Three windings and a ferrite core are carried by this part, which stands on a drive's circuit board as its small supply transformer, 20,000 a year. From the core's middle on the board's top (x along the core, z up), two E halves meet at z 12.1, with a middle leg 6.35 mm square, a window 19 wide and 13.4 high, and backs 6.35 deep and 3.2 thick; ten 0.8 mm pins with 1.1 mm heads, topped at z 5.4, stand at 5 mm pitch in rows at y -6.25 and 11.25. The coil builds up 3.7 mm at its corners over some 10 mm of height, and its wires, up to 0.7 mm over their insulation, run down to the pins, where they are wrapped and soldered hot, clear of the board.

Soldering heats the pins while they carry the coil. A thermoplastic could soften and let them lean; phenolic doesn't melt, so it is moulded round them.

The tube is 9.2 mm across with a 6.6 mm bore, an easy fit on the core's leg. The flanges are 17.2 mm wide, which gives the coil 4 mm of depth and stays 0.9 mm clear of the core's outer legs. Over both flanges the bobbin is 12.9 mm high in a 13.4 mm window, so the ferrite halves always meet.

Below, two rails hold the pins, and the core's lower back lies between them. Four slots in each rail, 2.5 mm wide, lead the wires down between the pins. Feet 1.8 mm high leave room for the wrapped ends above the board. On top, two cheeks guide the core's upper back.

Two slides form the winding room, so the flanges open slightly outwards.

The part in FreeCAD (millimetres):

```python
"""Bobbin."""

import FreeCAD as App
import Part
from FreeCAD import Vector
import math

DRAFT = 0.6
SLOPE = math.tan(math.radians(DRAFT))


class Rail:
    def __init__(self, inner, slots, pins, outer):  # y of its faces, its slots' two ends and its pins
        self.inner, self.slots, self.pins, self.outer = inner, slots, pins, outer


def row(count, pitch, y=0, x=0):
    """Evenly spaced points along x, centred on (x, y)."""
    return [(x + (k - (count - 1) / 2) * pitch, y) for k in range(count)]


BOARD_T = 1.6
LEAD = BOARD_T + 1.3  # leads are clipped 1.3 under the board
ROOT_R = 0.3
CORE_H = 9.9
CORE_BACK = 3.2
CORE_Z = 12.1  # where the halves meet
WINDOW_H = CORE_H - CORE_BACK
BOBBIN_BORE, BORE_R, BOBBIN_TUBE, TUBE_R = 6.6, 0.3, 9.2, 0.8
BOBBIN_ROOT_R = 0.3
FLANGE_L, FLANGE_T, FLANGE_FRONT, FLANGE_REAR, FLANGE_FRONT_R, FLANGE_REAR_R = 17.2, 1.3, -8.4, 9.2, 3.5, 1
CHEEK_Y, CHEEK_T, CHEEK_EDGE = 3.4, 2.8, 0.4  # outside the core the top flange thickens into two cheeks, which guide its back
DIMPLE_Y, DIMPLE_D, DIMPLE_DEPTH = -5.5, 2, 0.3  # marks the primary's side
RAIL_L, RAIL_CORNER, MAINS_RAIL = 25, 2.5, Rail(-3.4, (-4.75, -7.4), -6.25, -8.8)
CONTROL_RAIL = Rail(4.7, (6.1, 14), 11.25, 12.9)
RAILS = (MAINS_RAIL, CONTROL_RAIL)
FOOT_W, FOOT_H = 1.4, 1.8  # the feet keep the wrapped wire ends off the board
COIL_Z, COIL_H = CORE_Z - WINDOW_H + FLANGE_T, 10.3  # the bobbin is 0.5 shorter than the window, so that the halves always meet
WIRE_SLOT_W = 2.5
WIRE_SLOT_R = 0.3
BOBBIN_PIN_D, BOBBIN_PIN_TOP, BOBBIN_PITCH = 0.8, 5.4, 5
BOBBIN_HEAD_D, BOBBIN_HEAD_H, BOBBIN_HEAD_R = 1.1, 0.4, 0.12  # anchors each pin while it is soldered
BOBBIN_PINS = [pin for rail in RAILS for pin in row(5, BOBBIN_PITCH, rail.pins)]


def rounded(width, front, rear, front_r, rear_r, z=0):
    """A rectangle from y = front to rear, with its own corner radius at each end."""
    x = width / 2
    front_m, rear_m = [r * (1 - math.sqrt(0.5)) for r in (front_r, rear_r)]

    def line(*points):
        return Part.LineSegment(*[Vector(px, py, z) for px, py in points]).toShape()

    def arc(*points):
        return Part.Arc(*[Vector(px, py, z) for px, py in points]).toShape()

    return Part.Wire([
        line((-x + front_r, front), (x - front_r, front)),
        arc((x - front_r, front), (x - front_m, front + front_m), (x, front + front_r)),
        line((x, front + front_r), (x, rear - rear_r)),
        arc((x, rear - rear_r), (x - rear_m, rear - rear_m), (x - rear_r, rear)),
        line((x - rear_r, rear), (-x + rear_r, rear)),
        arc((-x + rear_r, rear), (-x + rear_m, rear - rear_m), (-x, rear - rear_r)),
        line((-x, rear - rear_r), (-x, front + front_r)),
        arc((-x, front + front_r), (-x + front_m, front + front_m), (-x + front_r, front)),
    ])


def drafted(width, front, rear, front_r, rear_r, height, slope):
    """A rounded rectangle on z = 0, extruded to z = height while its sides lean in by slope."""
    inset = slope * abs(height)
    return Part.makeLoft([
        rounded(width, front, rear, front_r, rear_r),
        rounded(width - 2 * inset, front + inset, rear - inset, front_r - inset, rear_r - inset, height),
    ], True, True)


def rail_section(rail, z, inset=0):
    """A rail's outline at height z, with all its sides moved in by inset."""
    x = RAIL_L / 2 - inset
    front = min(rail.inner, rail.outer) + inset
    rear = max(rail.inner, rail.outer) - inset
    if rail is MAINS_RAIL:
        corner = RAIL_CORNER - (2 - math.sqrt(2)) * inset
        points = [(-x, front + corner), (-x + corner, front), (x - corner, front), (x, front + corner)]
    else:
        points = [(-x, front), (x, front)]
    points += [(x, rear), (-x, rear)]
    return Part.makePolygon([Vector(px, py, z) for px, py in points + points[:1]])


def top_flange():
    """The bobbin's upper end on z = 0: two cheeks, and between them a channel for the core's back."""
    flange = drafted(FLANGE_L, FLANGE_FRONT, FLANGE_REAR, FLANGE_FRONT_R, FLANGE_REAR_R, CHEEK_T, SLOPE)
    flange = flange.makeFillet(CHEEK_EDGE, [e for e in flange.Edges if e.CenterOfMass.z > CHEEK_T - 0.01])

    wide = CHEEK_Y + SLOPE * CHEEK_T
    points = [(-CHEEK_Y, FLANGE_T), (CHEEK_Y, FLANGE_T), (wide, FLANGE_T + CHEEK_T), (-wide, FLANGE_T + CHEEK_T)]
    profile = Part.makePolygon([Vector(-RAIL_L / 2, y, z) for y, z in points + points[:1]])
    channel = Part.Face(profile).extrude(Vector(RAIL_L, 0, 0))
    floor = [e for e in channel.Edges if e.BoundBox.XLength > RAIL_L / 2 and e.CenterOfMass.z < FLANGE_T + 0.01]
    channel = channel.makeFillet(ROOT_R, floor)

    dimple = Part.makeCylinder(DIMPLE_D / 2, DIMPLE_DEPTH + 1, Vector(0, DIMPLE_Y, CHEEK_T - DIMPLE_DEPTH))
    return flange.cut(channel).cut(dimple)


def make_bobbin_pin():
    pin = Part.makeCylinder(BOBBIN_PIN_D / 2, BOBBIN_PIN_TOP + LEAD)
    head = Part.makeCylinder(BOBBIN_HEAD_D / 2, BOBBIN_HEAD_H, Vector(0, 0, BOBBIN_PIN_TOP + LEAD - BOBBIN_HEAD_H))
    head = head.makeFillet(BOBBIN_HEAD_R, [e for e in head.Edges if isinstance(e.Curve, Part.Circle)])
    return pin.fuse(head).removeSplitter()


top, reach, pin, flange = COIL_Z + COIL_H, FLANGE_L, make_bobbin_pin(), top_flange()

mains, control = [
    Part.makeLoft([rail_section(rail, COIL_Z), rail_section(rail, 0, SLOPE * COIL_Z)], True, True) for rail in RAILS
]
bobbin = mains.fuse(control)

# leaves a foot at each end
gap = Part.Face(rounded(RAIL_L - 2 * FOOT_W, -FOOT_H, FOOT_H, BOBBIN_ROOT_R, BOBBIN_ROOT_R, -reach))
gap = gap.extrude(Vector(0, 0, 2 * reach))
gap.rotate(Vector(0, 0, 0), Vector(1, 0, 0), 90)
bobbin = bobbin.cut(gap)

slot_y = CONTROL_RAIL.slots[0]
plate = Part.makeBox(FLANGE_L, 2 * slot_y, FLANGE_T, Vector(-FLANGE_L / 2, -slot_y, COIL_Z - FLANGE_T))
bobbin = bobbin.fuse(plate).removeSplitter()
roots = []
for e in bobbin.Edges:
    c = e.CenterOfMass
    if (
        FOOT_H + 0.1 < c.z < COIL_Z - 0.1
        and abs(c.x) < FLANGE_L / 2 + 0.1
        and min(abs(c.y - rail.inner) for rail in RAILS) < 0.05
    ):
        roots.append(e)
bobbin = bobbin.makeFillet(BOBBIN_ROOT_R, roots)

bobbin = bobbin.fuse(flange.translated(Vector(0, 0, top)))

# the flanges open toward the two slides
low, high = COIL_Z - SLOPE * reach, top + SLOPE * reach
points = [(0, COIL_Z), (reach, low), (reach, high), (0, top), (-reach, high), (-reach, low)]
window = Part.Face(Part.makePolygon([Vector(-RAIL_L, y, z) for y, z in points + points[:1]]))
bobbin = bobbin.cut(window.extrude(Vector(2 * RAIL_L, 0, 0)))

half, flank = BOBBIN_TUBE / 2, BOBBIN_TUBE / 2 * (1 - SLOPE)
points = [(half, 0), (flank, half), (-flank, half), (-half, 0), (-flank, -half), (flank, -half)]
tube = Part.Face(Part.makePolygon([Vector(x, y, COIL_Z - FLANGE_T / 2) for x, y in points + points[:1]]))
tube = tube.extrude(Vector(0, 0, COIL_H + FLANGE_T))
tube = tube.makeFillet(TUBE_R, [e for e in tube.Edges if e.BoundBox.ZLength > COIL_H and abs(e.CenterOfMass.y) > 1])
bobbin = bobbin.fuse(tube).removeSplitter()
roots = []
for e in bobbin.Edges:
    c = e.CenterOfMass
    if max(abs(c.x), abs(c.y)) < half + 0.1 and min(abs(c.z - COIL_Z), abs(c.z - top)) < 0.1:
        roots.append(e)
bobbin = bobbin.makeFillet(BOBBIN_ROOT_R, roots)

bore = drafted(BOBBIN_BORE, -BOBBIN_BORE / 2, BOBBIN_BORE / 2, BORE_R, BORE_R, top, -SLOPE)
bobbin = bobbin.cut(bore.translated(Vector(0, 0, COIL_Z - FLANGE_T - BOBBIN_ROOT_R)))

# slots for the wire ends, closed in front and open behind
for rail in RAILS:
    slot = drafted(WIRE_SLOT_W, min(rail.slots), max(rail.slots), WIRE_SLOT_R, WIRE_SLOT_R, -COIL_Z, -SLOPE)
    for x, y in row(4, BOBBIN_PITCH):
        bobbin = bobbin.cut(slot.translated(Vector(x, y, COIL_Z)))

for x, y in BOBBIN_PINS:
    bobbin = bobbin.cut(pin.translated(Vector(x, y, -LEAD)))

result = bobbin.removeSplitter()
Part.show(result)
```
